The hand of a rover's arm rolls about the forearm's axis, and one block a year is needed to carry its spindle. The block fits between two plates, 46 mm deep with inner faces 68 mm apart. Measured forward from the block's rear face, four M4 screws come through each plate at 9 and 27 mm, 15 mm to either side of the axis. The spindle is 20 mm across and runs in two 6804 bearings (20 x 32 x 7): one starts at 8 mm against a clip, the other ends at 35 mm against an encoder ring on the spindle. A motor plate is screwed to the rear with two M4 screws, 24 mm from the axis towards the plates. An encoder reader sits in front on two M4 screws, 20.5 mm from the axis towards one plate and 16 apart. The hand holds 5 kg at 192 mm; a jammed arm can press 450 N there.

The two bearings sit only 20 mm apart, so they see far more than the load in the hand. In a jam the front one takes 450 x (192 - 11.5) / 20 = 4.1 kN. Spread over its seat of 32 x 7 mm, that is 18 MPa, which 6061 bears easily. It is more than the bearing's own static rating, so the bearings need a check after a jam.

The block is milled from solid, 46 x 68 x 35 mm, and so fills the space between the plates and ties them together. Both seats are bored in one set-up to share an axis, 0.02 under the rings for a press fit. Between them stays a 13 mm web with a 27 mm bore, which stops each outer ring and clears the inner ones.

The eight side threads are 10 mm deep and stay clear of the seats. The rear seat is simply bored 15 mm deep, which leaves room for the clip behind its bearing.

The part in build123d (millimetres):

```python
"""Roll block."""

from collections import namedtuple
from build123d import *

PITCH = {3: 0.5, 4: 0.7, 5: 0.8, 6: 1.0, 8: 1.25}
LEAD_IN = 0.4
BEARINGS = {"688": (8, 16, 5), "6804": (20, 32, 7), "6805": (25, 37, 7), "6904": (20, 37, 9), "6903": (17, 30, 7), "6907": (35, 55, 10), "6813": (65, 85, 10)}
PRESS = 0.02  # an N7 seat is so much under its ring
SIDE_SCREWS = [(x, z) for x in (20.5, -20.5) for z in (-8, 8)]
TRUSS_IN = 34
TRUSS_DEEP = 46
ROLL_LONG = 35
ROLL_REAR = 8
ROLL_BORE = 27
ROLL_SCREWS = (9, 27)
ROLL_PLATE_SCREW = 24
ROLL_SCREW_X = 15
LOW = (Align.CENTER, Align.CENTER, Align.MIN)
Y = Vector(0, 1, 0)
Z = Vector(0, 0, 1)
Drilling = namedtuple("Drilling", "at way d depth kind through head pitch")


def holes(mouths, way, d, depth, kind="plain", through=True, head=None, pitch=None):
    return [Drilling(Vector(at), Vector(way), d, depth, kind, through, head, pitch or (PITCH[d] if kind == "tapped" else 0)) for at in mouths]


def pilot_drill(hole):
    """Diameter and full depth of the drill that opens a hole."""
    if hole.kind == "tapped":
        return round(hole.d - hole.pitch + 0.01, 1), hole.depth + 2 * hole.pitch
    if hole.kind == "reamed":
        return round(hole.d - 0.2, 1), hole.depth + 1
    return hole.d, hole.depth


def corners(profile):
    """A profile as (radius, z) points, with its chamfers cut."""
    points = [Vector(row[0] / 2, row[1]) for row in profile]
    out = []
    for k, row in enumerate(profile):
        beside = (points[k - 1], points[(k + 1) % len(points)])
        out += [points[k] + (p - points[k]).normalized() * row[2] for p in beside] if len(row) > 2 else [points[k]]
    return [(p.X, p.Y) for p in out]


def anticlockwise(points):
    turning = sum(a[0] * b[1] - b[0] * a[1] for a, b in zip(points, [*points[1:], points[0]]))
    return list(points) if turning > 0 else list(points)[::-1]


def half_section(profile):
    with BuildSketch(Plane.XZ) as section:
        Polygon(*anticlockwise(corners(profile)), align=None)
    return section.sketch


def drill(some):
    """Cuts holes in the piece that is being built."""
    for hole in some:
        core, deep = pilot_drill(hole)
        rows = [(0, 0), (hole.d, 0)]
        if hole.head:
            wide, low = hole.head
            rows = [(0, 0), (wide, 0), (wide, low), (hole.d, low)] if low else [(0, 0), (wide, 0), (hole.d, (wide - hole.d) / 2)]
        rows.append((hole.d, hole.depth))
        if hole.through or hole.kind == "flat":
            rows.append((0, hole.depth))
        else:
            rows += [(core, hole.depth), (core, deep)] * (deep > hole.depth) + [(0, deep + 0.3 * core)]
        revolve(Plane(hole.at, z_dir=hole.way).location * half_section(rows), Axis(hole.at, hole.way), mode=Mode.SUBTRACT)


def bore(at, way, d, depth):
    """Cuts a flat-bottomed seat with a lead-in."""
    rows = [(0, 0), (d + 2 * LEAD_IN, 0), (d, LEAD_IN), (d, depth), (0, depth)]
    revolve(Plane(at, z_dir=way).location * half_section(rows), Axis(at, way), mode=Mode.SUBTRACT)


ROLL_SIDE_HOLES = [h for s in (-1, 1) for h in holes([(k * ROLL_SCREW_X, s * TRUSS_IN, z) for k in (-1, 1) for z in ROLL_SCREWS], Y * -s, 4, 10, "tapped", False)]
ROLL_REAR_HOLES = holes([(0, s * ROLL_PLATE_SCREW, 0) for s in (-1, 1)], Z, 4, 10, "tapped", False)
ROLL_READER_HOLES = holes([(-y, x, ROLL_LONG) for x, y in SIDE_SCREWS[:2]], -Z, 4, 6.5, "tapped", False)

_, seat, wide = BEARINGS["6804"]
with BuildPart() as block:
    Box(TRUSS_DEEP, 2 * TRUSS_IN, ROLL_LONG, align=LOW)
    Cylinder(ROLL_BORE / 2, ROLL_LONG, align=LOW, mode=Mode.SUBTRACT)
    bore((0, 0, 0), Z, seat - PRESS, ROLL_REAR + wide)
    bore((0, 0, ROLL_LONG), -Z, seat - PRESS, wide)
    drill(ROLL_SIDE_HOLES + ROLL_REAR_HOLES + ROLL_READER_HOLES)

result = block.part
```
